The part is the lower-leg link of an exoskeleton's left leg, between knee drive and ankle. Distances run down its middle line from the knee axis, in mm; sideways positions are forward of that line.

- Knee drive: solid tang 33.6 × 18.7, from a shoulder at 66 down to 120. M6 threads at 84 and 104, 6 mm pins at 74 and 114.
- Ankle: the same tang, from a shoulder at 295 up to 242. M6 threads at 258 and 278, pins at 248 and 288.
- On the outer face, M3 screws for a circuit board at 152 and 188, 14 either side; for covers at 234 (+3), 253 (−10) and 255 (+8).
- On the inner face, M5 screws for a leg cuff at 147 (+2) and 223 (−6).
- Bending: 372 N m fore and aft, with 110 N m sideways.
- The length must be easy to change for another wearer.
- Rain and sweat. 3 a year.

A standard rectangular tube does this job, since both ends are the same tang and the length follows the wearer. I take 40 × 25 × 3 mm in 6061-T6. Its 34 × 19 mm bore accepts the tangs with room for a thin shim, and it is sawn to 229 mm.

The larger moment acts across the 40 mm side. At the circuit board's holes it gives 110 MPa, and the sideways moment adds 45 MPa. The total of 155 MPa is well below a yield of about 240 MPa.

At the knee each pin carries 372 / 0.040 = 9.3 kN. On two 3 mm walls that is 258 MPa of bearing pressure. The metal round a hole stands about 1.5 times the yield, or 360 MPa; 2 mm walls would see 388 MPa and crush.

The 3 mm wall also holds seven threads for M3 directly. M5 is too coarse for it, so the cuff's screws get flush rivet nuts. The holes are drilled in a jig, and the tube is anodised. The jig gives the pins' holes only at 5.5 mm; they are opened to 6 mm through tube and tang together, with the shim in place, so that both pins fit without play.

The model, in FreeCAD:

```python
"""Shank tube left.

The origin is on the knee axis, Y points up the tube and Z outward from the leg.
The tube is drawn for the right leg with X forward, then mirrored: in the result, forward is -X.
"""

import math

import FreeCAD as App
import Part
from FreeCAD import Vector

CLEAR = {2.5: 2.7, 3: 3.4, 4: 4.5, 5: 5.5, 6: 6.6, 8: 9}
UP, DOWN = Vector(0, 0, 1), Vector(0, 0, -1)


def polar(r, angle):
    return r * math.cos(math.radians(angle)), r * math.sin(math.radians(angle))


def turned(x, y, angle):
    c, s = polar(1, angle)
    return x * c - y * s, x * s + y * c


def holes(spots, way, d, depth, sink=0):
    cutters = []
    flare = (sink - d) / 2 if sink else 0
    for spot in spots:
        start = Vector(*spot)
        if sink:
            cutters.append(Part.makeCone(sink / 2, d / 2, flare, start, way))
        cutters.append(Part.makeCylinder(d / 2, depth - flare, start + way * flare, way))
    return cutters


def rivet_holes(spots, way, d, wall):
    """Holes for flush rivet nuts of that thread, in a tube's wall."""
    return holes(spots, way, d + 2, wall, sink=d + 3)


LINK_W, LINK_H, LINK_WALL, LINK_Z, LINK_LEAN = 40, 25, 3, 16, 6  # the tube leans 6 degrees forward of the line from knee axis to ankle axis, from which the cover and cuff screws are given
TUBE_TOP = LINK_Z + LINK_H
TANG_PIN_D = 6
TANG_PIN_PITCH = 40
TANG_BOLT_PITCH = 20


def tang_pins(middle):
    return middle - TANG_PIN_PITCH / 2, middle + TANG_PIN_PITCH / 2


def tang_bolts(middle):
    return middle - TANG_BOLT_PITCH / 2, middle + TANG_BOLT_PITCH / 2


NECK_END = 66
TANG_MID = 94
DRIVER_AT = 170
DRIVER_SCREWS = [(x, y) for x in (-14, 14) for y in (-18, 18)]
SHANK_END = 295
BLOCK_MID = 268
SHANK_SCREW = (27, -232)
COVER_SCREWS = [(17, -253), (35, -253)]
BAND_AT = (-146, -222)
BAND_SCREW = 17


def link_holes(middle):
    """For the tangs' screws, the driver board and the tangs' pins."""
    return (holes([(0, -s, LINK_Z) for s in tang_bolts(TANG_MID) + tang_bolts(middle)], UP, CLEAR[6], LINK_WALL)
            + holes([(x, y - DRIVER_AT, TUBE_TOP) for x, y in DRIVER_SCREWS], DOWN, 3, LINK_WALL)
            + holes([(0, -s, LINK_Z) for s in tang_pins(TANG_MID) + tang_pins(middle)], UP, TANG_PIN_D, LINK_H))


SHANK_TUBE_HOLES = (link_holes(BLOCK_MID)
                    + holes([(*turned(x, y, -LINK_LEAN), TUBE_TOP) for x, y in (SHANK_SCREW, *COVER_SCREWS)], DOWN, 3, LINK_WALL)
                    + rivet_holes([(*turned(BAND_SCREW, y, -LINK_LEAN), LINK_Z) for y in BAND_AT], UP, 5, LINK_WALL))


def link_tube(end, cutters):
    length = end - NECK_END
    tube = Part.makeBox(LINK_W, length, LINK_H, Vector(-LINK_W / 2, -end, LINK_Z))
    bore = Part.makeBox(LINK_W - 2 * LINK_WALL, length + 2, LINK_H - 2 * LINK_WALL,
                        Vector(-LINK_W / 2 + LINK_WALL, -end - 1, LINK_Z + LINK_WALL))
    return tube.cut(bore).cut(cutters)


def make_shank_tube_right():
    return link_tube(SHANK_END, SHANK_TUBE_HOLES)


part = make_shank_tube_right()

result = part.mirror(Vector(0, 0, 0), Vector(1, 0, 0))
Part.show(result)
```
